- Purpose: end a chamber's outlet pipe in a joint that can be opened, so that the cold trap behind it comes off for cleaning.
- The pipe is 304 stainless, 53 mm outside with a 1.5 mm wall. Measured from the sealing face, it ends 16 mm back, on the same axis.
- The trap's flange is KF50 to ISO 2861. A centring ring, an O-ring of 55 mm bore and 5 mm cord, and a hinged clamp go between. The clamp has a 60 mm bore and reaches 7 mm behind the sealing face.
- Under vacuum the air presses the joint shut with 0.101 × π/4 × 60² = 286 N, reckoned to the middle of the O-ring's cord. The trap stands on its own bracket.
- Unused coating vapour passes at near room temperature and leaves film, which is peeled off.
- The gas path should not narrow below the pipe's bore.
- Make 25 a year.

The sealing face must stay true although the flange is welded to a thin pipe. I therefore put the weld at the end of a neck, 20 mm behind the face and 13 mm clear of the clamp.

The flange is turned from 304 hollow bar, sealing face last. It has the KF50 form: 75 mm across, a 15° back, and a recess 52.2 mm wide and 2.5 mm deep.

- **Socket:** 53.2 mm bore and 4 mm deep. It centres the pipe for welding, and its floor sets how far the pipe enters.
- **Neck:** 57 mm outside. That leaves 1.9 mm round the socket, close to the pipe's 1.5 mm, so both edges melt alike. It also passes through the clamp's 60 mm bore.
- **Bore:** 50 mm, flush with the pipe.

Flange and pipe are electropolished before welding, to help film come away. Polished afterwards, they would hold acid in the 0.1 mm gap round the pipe, which the weld closes outside but which stays open to the vacuum. Argon in the bore keeps the polish bright during welding.

The model, in FreeCAD:

```python
"""Outlet flange."""

from math import radians, tan

import FreeCAD as App
import Part
from FreeCAD import Vector

SOCKET = 4  # how far a tube enters its flange
OUTLET_D = 53
PIPE_WALL = 1.5
KF = {16: (30, 17.2, 18, 20), 25: (40, 26.2, 28, 28), 40: (55, 41.2, 42, 44.5), 50: (75, 52.2, 55, 57)}
KF_RIM = 3
KF_RECESS = 2.5
KF_BACK = 15
KF_STUB = 20


def turned(profile):
    """A profile of (radius, z) turned about z."""
    points = [Vector(r, 0, z) for r, z in profile]
    face = Part.Face(Part.makePolygon(points + points[:1]))
    return face.revolve(Vector(0, 0, 0), Vector(0, 0, 1), 360)


def kf_end(size, neck, bore, z=0, way=-1):
    """The profile of a clamp flange from its bore to its neck; the face lies at z, the neck toward way."""
    rim, recess = KF[size][0] / 2, KF[size][1] / 2
    back = KF_RIM + (rim - neck / 2) * tan(radians(KF_BACK))
    return [(r, z + way * h) for r, h in [(bore / 2, KF_RECESS), (recess, KF_RECESS), (recess, 0), (rim, 0), (rim, KF_RIM), (neck / 2, back)]]


size = 50
tube = OUTLET_D
wall = PIPE_WALL

neck, bore = KF[size][3], tube - 2 * wall

result = turned([*kf_end(size, neck, bore), (neck / 2, -KF_STUB), (tube / 2 + 0.1, -KF_STUB), (tube / 2 + 0.1, SOCKET - KF_STUB), (bore / 2, SOCKET - KF_STUB)])
Part.show(result)
```
